Each of the two coarse focus knobs on a microscope has an aluminium hub, 48 mm across and 19.3 mm long, which needs a covering that fingers can turn without slipping. The left hub is held by an M4 set screw, sunk in a hole in its rim 7.9 mm from the inner end. Measured from the hub's inner end, a ring that doesn't turn with the knob lies about 0.85 mm further in on the right side and a 38 mm fine knob, whose ticks must stay readable, begins 19.4 mm out; a lever passes 45.5 mm from the right knob's axis. Turning against the end stop takes up to 0.93 N m (0.6 to slip a clutch and 0.33 of friction), hands may be wet or gloved, the knobs are wiped with 70% ethanol, and 800 coverings are needed a year.

A wet or gloved hand has to pass 0.93 N m to a smooth hub, so the covering is a rubber sleeve with 24 flutes. EPDM withstands water and ethanol. The sleeve is pressed in a mould, since soft rubber flutes can't be cut cleanly.

The outside tapers from 56 to 54 mm, and the flutes run out at the smaller end, so the sleeve draws straight out of its mould. They are 1.6 mm deep at the inner end and 0.8 mm at the outer, and leave 2.2 mm of rubber beneath. They stop 3 mm short of the inner end, which leaves a plain rim.

The bore is 48.05 mm, for adhesive on the 48 mm hub. The left hub's set screw is tightened before the sleeve is glued on, since the sleeve covers it. At full torque the bond carries 930 / 24 = 39 N over π × 48 × 19.1 = 2,880 mm², only 0.013 MPa. With a length of 19.1 mm the sleeve ends 0.2 mm short of the hub's outer face, and leaves the fine knob's ticks in view.

CAD program (OpenSCAD, mm):

```openscad
// Coarse grip. z runs outward along the knob's axis, and the hub's inner end is at z = 77.1.

$fn = 192;

DRUM_Z = 77.1;

// A profile of [diameter, z] revolved about z.
module turned(profile) {
    rotate_extrude()
        polygon([for (p = profile) [p[0] / 2, p[1]]]);
}

module flutes(count, diameter, cutter, depth, span) {
    for (k = [0 : count - 1])
        rotate([0, 0, 360 / count * (k + 0.5)])
            translate([(diameter + cutter) / 2 - depth, 0, span[0]])
                cylinder(d = cutter, h = span[1] - span[0]);
}

difference() {
    turned([[48.05, DRUM_Z], [56, DRUM_Z], [54, 95.2], [52, 96.2], [48.05, 96.2]]);
    flutes(24, 55, 3, 1.3, [DRUM_Z + 3, 97]);
}
```
